Seal a hand-opened hatch in the lid of a fog tank.

The opening is 108 x 100 mm with 12 mm corners. Round it the lid has a recess, 124 x 116 mm with 20 mm corners and 2 mm deep. A flat, stiff cover, 150 x 120 mm, lies over it and is drawn down by two wing nuts until it touches the lid. People will open it on site without tools, and the seal must not get lost or fall into the tank.

Inside is disinfectant fog at barely more than room pressure, with some splashing. 300 machines a year, one hatch each.

Finger-tight wing nuts cannot squeeze hard rubber, so this wants soft closed-cell EPDM sponge, which also soaks up no liquid. I take it 3 mm thick. The cover lands on the lid and leaves 2 mm in the recess, so the foam is always squeezed by a third, however hard the nuts are turned.

The outline is 122 x 114 mm and the window 110 x 102 mm, both following the recess's round corners. That makes a band 6 mm wide, 1 mm clear of the recess's wall and 1 mm back from the opening.

It is cut with a steel-rule die from self-adhesive sheet. Stuck into the recess, it stays with the lid when the cover is lifted off.

CAD program (FreeCAD, mm):

```python
"""Hatch gasket."""

import FreeCAD as App
import Part
from FreeCAD import Vector

FOAM_T = 3
HATCH = (108, 100, 12)
HATCH_LAND = 8
HATCH_SEAT = (HATCH[0] + 2 * HATCH_LAND, HATCH[1] + 2 * HATCH_LAND, HATCH[2] + HATCH_LAND)
size = [size - 2 for size in HATCH_SEAT[:2]]
corner = HATCH_SEAT[2] - 1
t = FOAM_T
window = (HATCH[0] + 2, HATCH[1] + 2, HATCH[2] + 1)


def rounded_plate(length, width, radius):
    plate = Part.makeBox(length, width, t, Vector(-length / 2, -width / 2, 0))
    uprights = [e for e in plate.Edges if abs(e.CenterOfMass.z - t / 2) < 1e-6]
    return plate.makeFillet(radius, uprights)


part = rounded_plate(*size, corner).cut(rounded_plate(*window))

result = part
Part.show(result)
```
